Pupils take the battery of a small classroom robot out for charging without tools, and this part holds it under the robot's 1.6 mm circuit board. The pack is 20 (x) × 33 (y) × 10 mm and weighs 14 g; a foam pad on the board, 1.5 mm thick and squeezed to 1 mm, pushes it down with about 2 N. From the pack's middle, x to the rear and y to the right, the board has slots of 4.8 × 2.2 mm, long in x, at (0, −17.2) and (±8.8, 17.2), and slots of 1.6 × 3.4 mm, long in y, at (±11.1, 0). Four 1 mm leads leave at the rear right corner, 10 to 15 mm right of the middle. Above the board, between the two right slots, a USB socket's metal shell hangs 0.6 mm clear of it, from 6.7 mm in front of the pack's middle to 5.3 mm behind. Below the board there is room for 12.4 mm to front and rear, 18.6 mm to the right and 15 mm down; 2,000 are needed a year for dry rooms.

Tool-free removal and ready-made slots point to a tray with snap hooks, and at 2,000 a year that is one ABS moulding.

The bay is 21 × 34 × 10.8 mm, with 0.5 mm round the pack at the rim. Open corners free both end walls, so each works as a spring rooted in the floor. The rear right corner is open for 7 mm to let the leads out.

One hook stands on the left wall and two on the right. Each barb overlaps the board by 0.5 mm. Over the 12.6 mm from floor to catch, a 1.2 mm wall then strains by 1.5 × 1.2 × 0.5 / 12.6² = 0.6%, which ABS takes repeatedly. Pinching the end walls draws the hooks free.

The pad's push bends the floor and levers the hooks inward, so the floor is 1.8 mm thick, more than the walls. Two keys, with 0.2 mm of play on each side, locate the tray to front and rear. To left and right the hooks have only 0.1 mm and touch their slots first; the keys stop the tray 0.1 mm later, with 0.3 mm of barb still over the board. The edges of the open corners lean 3°, where the mould's halves shut on each other.

CAD program (CadQuery, mm):

```python
"""Battery holder, drawn upside down: from the pack's middle x runs to the rear and y to the left, and z runs from the rim down to the floor.
Pushes on with 8 N; a pinch of 7 N on its end walls draws the hooks out of the board."""

import math
import cadquery as cq

BOARD_T = 1.6
SHUT_OFF = 3  # the lean of an edge along which a mould's halves shut on each other
BATTERY, PAD, PAD_SQUEEZE = (20, 33, 10), (16, 26, 1.5), 0.5  # the foam pad keeps the pack still, and gives as it swells
BAY_ROOM = 0.5  # round the pack; the pinched end walls take 0.3 of it
HOLDER_WALL, HOLDER_BEND, HOLDER_DRAFT = 1.2, 0.6, 0.5
HOLDER_FLOOR = 1.8  # roots the end walls, so that the pad's push leaves the hooks in their catch
CORNER_GAP, LEAD_GAP, END_WALL_W = 1.5, 7, 20.4  # the gaps free both end walls as springs
HOOK_W, HOOK_BARB, HOOK_LAND, HOOK_TIP, HOOK_RAMP = 2.6, 0.6, 0.3, 0.8, 30  # the ramp in degrees
HOOK_SPAN = 17.6
RIM_PLAY = 0.2
KEY_L = 3
KEY_H = 1.6
KEY_LEAD_IN = 0.3
BAY_W, BAY_L, BAY_H = BATTERY[0] + 2 * BAY_ROOM, BATTERY[1] + 2 * BAY_ROOM, BATTERY[2] + PAD[2] - PAD_SQUEEZE - RIM_PLAY
HOOK_CATCH = BOARD_T + RIM_PLAY
HOOKS = [(0, 1), (-HOOK_SPAN / 2, -1), (HOOK_SPAN / 2, -1)]  # x, and which end wall
KEYS = [(side * (BAY_W + HOLDER_WALL) / 2, 0) for side in (-1, 1)]


def open_corners():
    """Cut from the holder's corners; one is longer, and lets the pack's leads out."""
    height = BAY_H + HOLDER_FLOOR
    spread = 2 * height * math.tan(math.radians(SHUT_OFF))
    corners = cq.Workplane("XY")
    for side, end, gap in ((-1, -1, CORNER_GAP), (-1, 1, CORNER_GAP), (1, 1, CORNER_GAP), (1, -1, LEAD_GAP)):
        width, length = 2 * HOLDER_WALL, 2 * (HOLDER_WALL + gap)
        corners = corners.union(
            cq.Workplane("XY")
            .center(side * (END_WALL_W / 2 + HOLDER_WALL), end * (BAY_L / 2 + HOLDER_WALL))
            .rect(width, length)
            .workplane(offset=height)
            .rect(width + spread, length + spread)
            .loft()
        )
    return corners


inside, outside = BAY_L / 2, BAY_L / 2 + HOLDER_WALL
tip = -HOOK_CATCH - HOOK_LAND - (HOLDER_WALL + HOOK_BARB - HOOK_TIP) / math.tan(math.radians(HOOK_RAMP))

bay = (
    cq.Workplane("XY")
    .rect(BAY_W, BAY_L)
    .extrude(BAY_H, taper=HOLDER_DRAFT)
    .faces(">Z")
    .edges()
    .fillet(HOLDER_BEND)
)
holder = (
    cq.Workplane("XY")
    .rect(BAY_W + 2 * HOLDER_WALL, BAY_L + 2 * HOLDER_WALL)
    .extrude(BAY_H + HOLDER_FLOOR, taper=HOLDER_DRAFT)
    .faces(">Z")
    .edges()
    .fillet(HOLDER_WALL + HOLDER_BEND)
    .cut(bay)
    .cut(open_corners())
)

for x, end in HOOKS:
    profile = [(inside, 0), (outside, 0), (outside, -HOOK_CATCH), (outside + HOOK_BARB, -HOOK_CATCH),
               (outside + HOOK_BARB, -HOOK_CATCH - HOOK_LAND), (inside + HOOK_TIP, tip), (inside, tip)]
    holder = holder.union(
        cq.Workplane("YZ", origin=(x, 0, 0))
        .polyline([(end * y, z) for y, z in profile])
        .close()
        .extrude(HOOK_W / 2, both=True)
    )

for x, y in KEYS:
    holder = holder.union(
        cq.Workplane("XY")
        .center(x, y)
        .slot2D(KEY_L, HOLDER_WALL, 90)
        .extrude(-KEY_H)
        .faces("<Z")
        .edges()
        .chamfer(KEY_LEAD_IN)
    )

result = holder
```
